At the top of a robot's lower arm, a round opening 122 mm across gives access to the elbow reducer's screws and lets a cable harness in. The opening is centred on the elbow axis in a flat face, with five M4 threads at a radius of 67 mm, at -12, 4, 60, 120 and 176° from the forward direction, and a 3 mm cable plate already covers the face up to 29 mm below the axis; the piece wanted here closes the rest against knocks and coarse brass dust, 1,200 times a year, and nothing limits its height.

What is left of the opening is a rounded shape above the cable plate, so the cover's lower edge stops 3 mm short of the plate. Left empty, that gap would be open over some 110 mm of the opening, and even coarse dust, with grains well under 3 mm, would fall through it. So it is filled with silicone once the cover is screwed on, and the bead is cut and renewed whenever the cover or the plate comes off.

The cover is sand-cast in A356, 20 mm high, with sides that lean in by 3 mm for draft and a 5 mm round at the top. A hollow 14 mm deep leaves a 6 mm roof and saves metal.

The five M4 x 20 screws pass through the solid rim. Their seats are sunk 8 mm, so the heads lie below the surface and 8 mm of thread reaches into the arm. The joint face is milled flat. The roof has no threads for attachments. An M10 or M5 thread 8 or 9 mm deep would go right through its 6 mm, and as nothing is screwed to the cover, it would be an open hole, 8.5 or 4.2 mm wide, that lets the brass dust in.

CAD program (CadQuery, mm):

```python
"""Head cover. x points forward and z up the arm; the elbow axis is at x = 0, z = 790, the arm's flat face at y = -205, and the cover rises from it toward -y."""

import math
import cadquery as cq

LOWER_ARM = 790
CENTRE = (0, 0)
HEAD = (0, LOWER_ARM)


def polar(radius, angle, about=CENTRE):
    return about[0] + radius * math.cos(math.radians(angle)), about[1] + radius * math.sin(math.radians(angle))


def bearing_to(a, b):
    return math.degrees(math.atan2(b[1] - a[1], b[0] - a[0]))


def octagon(u0, v0, u1, v1, cut):
    return [(u0 + cut, v0), (u1 - cut, v0), (u1, v0 + cut), (u1, v1 - cut), (u1 - cut, v1), (u0 + cut, v1), (u0, v1 - cut), (u0, v0 + cut)]


def inset(corners, by):
    """The corners of an anticlockwise outline with every side moved inward."""
    moved = []
    for before, here, after in zip(corners[-1:] + corners[:-1], corners, corners[1:] + corners[:1]):
        a, b = polar(1, bearing_to(before, here) + 90), polar(1, bearing_to(here, after) + 90)
        k = by / (1 + a[0] * b[0] + a[1] * b[1])
        moved.append((here[0] + k * (a[0] + b[0]), here[1] + k * (a[1] + b[1])))
    return moved


ARM_FACE = -205
HEAD_COVER = 20
HEAD_COVER_OUTLINE = [(-70, 764), (78, 764), (92, 800), (52, 864), (-50, 864), (-80, 818)]  # silicone fills the 3 between its lower edge and the cable plate
CLEARANCE = 4.5
SPOT_FACE = 8


def outline(level, corners, radius):
    wire = cq.Wire.makePolygon([cq.Vector(x, level, z) for x, z in corners], close=True)
    return wire.fillet2D(radius, wire.Vertices())


def lofted(rows, radius):
    """A body through rows (level, corners)."""
    return cq.Workplane(obj=cq.Solid.makeLoft([outline(level, corners, radius) for level, corners in rows], True))


HEAD_COVER_SCREWS = [polar(67, a, HEAD) for a in (-12, 4, 60, 120, 176)]

top = ARM_FACE - HEAD_COVER
head = ARM_FACE - 12

casting = (
    lofted([(ARM_FACE, HEAD_COVER_OUTLINE), (top, inset(HEAD_COVER_OUTLINE, 3))], 14)
    .faces("<Y").edges().fillet(5)
)
cavity = (
    lofted([(ARM_FACE + 1, octagon(-56, 772, 56, 842, 22)), (top + 6, octagon(-54, 774, 54, 840, 22))], 10)
    .faces("<Y").edges().fillet(4)
)

result = (
    casting.cut(cavity)
    .copyWorkplane(cq.Workplane("XZ", origin=(0, top, 0)))
    .pushPoints(HEAD_COVER_SCREWS)
    .cboreHole(CLEARANCE, SPOT_FACE, head - top)
)
```
